First gear in a robot joint's drive, on the motor's shaft.

- It drives a hardened 60-tooth spur gear, module 1.5 and 12 mm wide, at 60 mm centres. The reduction is 3:1.
- The shaft's seat is 14.035 mm in diameter and 13 mm long, ending at a 20 mm shoulder, with a 5 mm key, 10 mm long.
- The pinion is pressed on before the motor is fitted, and then passes through a 44 mm hole.
- Peak torque is 9.6 N m, in both directions, at up to 4,700 rpm in semi-fluid grease.
- Joint accuracy depends on it, so it must not creep on the shaft, and tooth play should stay near 0.1 mm.

Quantity: 50 a year.

The mating gear and the centres leave 20 teeth of module 1.5, with a 30 mm pitch circle. The 33 mm tip circle passes the 44 mm hole easily.

Peak tooth force is 9.6 N m / 15 mm = 640 N. Over 12 mm of face that gives about 110 MPa at the root, so wear decides the steel, not strength. I hob the teeth in 16MnCr5 and case-harden them to match the other gear. The face is 13 mm wide and fills the shaft's seat, so the 12 mm gear is always covered.

The bore is 14 mm, which presses onto the seat with 0.035 mm of grip and centres the teeth without play. A 5 mm keyway, 2.3 mm deep, backs up the press fit when the torque reverses; about 3.5 mm of metal remains between it and the tooth roots. Small chamfers at both ends of the bore start the press. Hardening can shift the bore by hundredths, which the grip cannot spare, so I grind it to 14 mm afterwards. The teeth are thinned by 0.05 mm, half of the 0.1 mm of play.

CAD program (CadQuery, mm):

```python
"""Large pinion."""

import math
import cadquery as cq

MODULE, TEETH = 1.5, 20
END = 14  # shaft diameter
KEY = (5, 2.3)  # DIN 6885: width, depth in the hub
SEAT = -86
GEAR = (-54, -66)
BACKLASH = 0.1


def polar(radius, angle):
    return (radius * math.cos(math.radians(angle)), radius * math.sin(math.radians(angle)))


def flank(module, teeth, count, backlash=BACKLASH):
    """Radii and half angles of an involute tooth of 20 degrees, from the base or root circle to the tip."""
    pitch_r = module * teeth / 2
    base_r, involute = pitch_r * math.cos(math.radians(20)), lambda a: math.tan(a) - a
    first = max(base_r, pitch_r - 1.25 * module)
    radii = [first + (pitch_r + module - first) * (k / (count - 1)) ** 1.5 for k in range(count)]
    half = (math.pi * module - backlash) / 4 / pitch_r + involute(math.radians(20))
    return [(r, math.degrees(half - involute(math.acos(min(base_r / r, 1))))) for r in radii]


def gear_outline(module, teeth, z0, backlash=BACKLASH):
    """A tooth points along +x."""
    side, root, step = flank(module, teeth, 5, backlash), module * (teeth / 2 - 1.25), 360 / teeth
    outline = cq.Workplane("XY", origin=(0, 0, z0)).moveTo(*polar(root, -side[0][1]))
    for k in range(teeth):
        rise = [polar(r, k * step - a) for r, a in side]
        fall = [polar(r, k * step + a) for r, a in reversed(side)]
        feet = [polar(root, k * step + a) for a in (side[0][1], step / 2, step - side[0][1])]
        outline = (
            outline.lineTo(*rise[0])
            .spline(rise[1:], includeCurrent=True)
            .threePointArc(polar(side[-1][0], k * step), fall[0])
            .spline(fall[1:], includeCurrent=True)
            .lineTo(*feet[0])
            .threePointArc(feet[1], feet[2])
        )
    return outline.close()


# From the motor's face
z0, z1 = GEAR[1] - SEAT - 1, GEAR[0] - SEAT
r = END / 2
width, depth = KEY

bore = (
    cq.Workplane("XZ")
    .polyline([(0, z0), (r + 0.3, z0), (r, z0 + 0.3), (r, z1 - 0.3), (r + 0.3, z1), (0, z1)])
    .close()
    .revolve(360, (0, 0), (0, 1))
)
keyway = cq.Workplane("XY", origin=(0, 0, z0)).box(r + depth, width, z1 - z0, centered=(False, True, False))

result = gear_outline(MODULE, TEETH, z0).extrude(z1 - z0).cut(bore).cut(keyway)
```
